A carriage runs up and down on two vertical 16 mm rods, up to 100 times a minute, and a compression spring round each rod pushes it down. Design the piece between each spring and the carriage.

All sizes are from the rod's axis. The spring is 24 mm outside and 20 mm inside, and presses with 100 N at most. It is 140 mm long when free, and its top end bears on a flat holder that doesn't centre it and is 77 to 106 mm above the block as the carriage moves. Below it lies the flat top of a ball bearing block. The block's bearing and seal fill a circle of 28 mm diameter round the rod, end more than 2 mm below the flat top and must not be loaded; the metal outside that circle may be. The carriage's plate stands 19 mm from the axis on one side.

The spring must not rub on the hardened rod, and neither may this piece damage it. Some flour dust gets in, and there is no regular oiling. Two a machine, 300 a year.

The load has to pass from a 24 mm spring to metal that starts at 28 mm, so the seat needs a flange that bridges the seal. I make it 34 mm across and 3 mm thick. With its edge broken, it bears on the ring between 28 and 33 mm, about 240 mm², so 100 N presses with only 0.4 MPa. At 17 mm radius it clears the carriage's plate by 2 mm.

A spigot stands 65 mm up inside the spring. Its first 10 mm are 19.8 mm across and centre the spring's lower end; above them it is 19.2 mm across, so that the coils slide. The first 10 mm alone wouldn't keep the coils off the rod: between flat ends, a spring 140 mm long and 22 mm in mean diameter buckles when pressed in by about 49 mm, and this one is pressed in by 37 to 66 mm, so it would bow against the rod 2 mm away. The spigot ends 9 mm below the holder at the top of the stroke. At the bottom, 38 of the spring's 103 mm stand free above it. That is 52 mm of the unloaded spring, or 2.4 mean diameters, and below 2.6 a spring doesn't buckle even if its top end can slide sideways. The bore is 16.5 mm, a quarter of a millimetre clear all round, so the seat doesn't act as a second guide. The spigot's wall is then 1.65 mm in the first 10 mm and 1.35 mm above.

Acetal suits this: it runs dry and can't score a hardened rod if it touches. The seat is turned and drilled from rod in one chucking, with its outer edges broken by 0.5 mm, and the spigot's step by 0.3 mm, so that the spring slips on.

The part in FreeCAD (millimetres):

```python
"""Spring seat. It spans the ball bush's seal, centres the spring's lower end and keeps its coils off the rod."""

import FreeCAD as App
import Part
from FreeCAD import Vector

EDGE = 0.5
ROD_D = 16
SEAT_T = 3
SPRING_D = 24
SPRING_WIRE = 2
SPIGOT_L = 65  # ends 9 mm below the holder at the top of the stroke
ROOT_L = 10  # this much of the spigot centres the spring's end
inside = ROD_D + 0.5
root = SPRING_D - 2 * SPRING_WIRE - 0.2
guide = SPRING_D - 2 * SPRING_WIRE - 0.8  # the coils slide on it

seat_r = 34 / 2
root_top = SEAT_T + ROOT_L
top = SEAT_T + SPIGOT_L

profile = Part.makePolygon([
    Vector(inside / 2, 0, 0),
    Vector(seat_r - EDGE, 0, 0),
    Vector(seat_r, 0, EDGE),
    Vector(seat_r, 0, SEAT_T - EDGE),
    Vector(seat_r - EDGE, 0, SEAT_T),
    Vector(root / 2, 0, SEAT_T),
    Vector(root / 2, 0, root_top - (root - guide) / 2),
    Vector(guide / 2, 0, root_top),  # leads the spring's end onto the root
    Vector(guide / 2, 0, top - EDGE),
    Vector(guide / 2 - EDGE, 0, top),
    Vector(inside / 2, 0, top),
    Vector(inside / 2, 0, 0),
])
piece = Part.Face(profile).revolve(Vector(0, 0, 0), Vector(0, 0, 1), 360)

result = piece
Part.show(result)
```
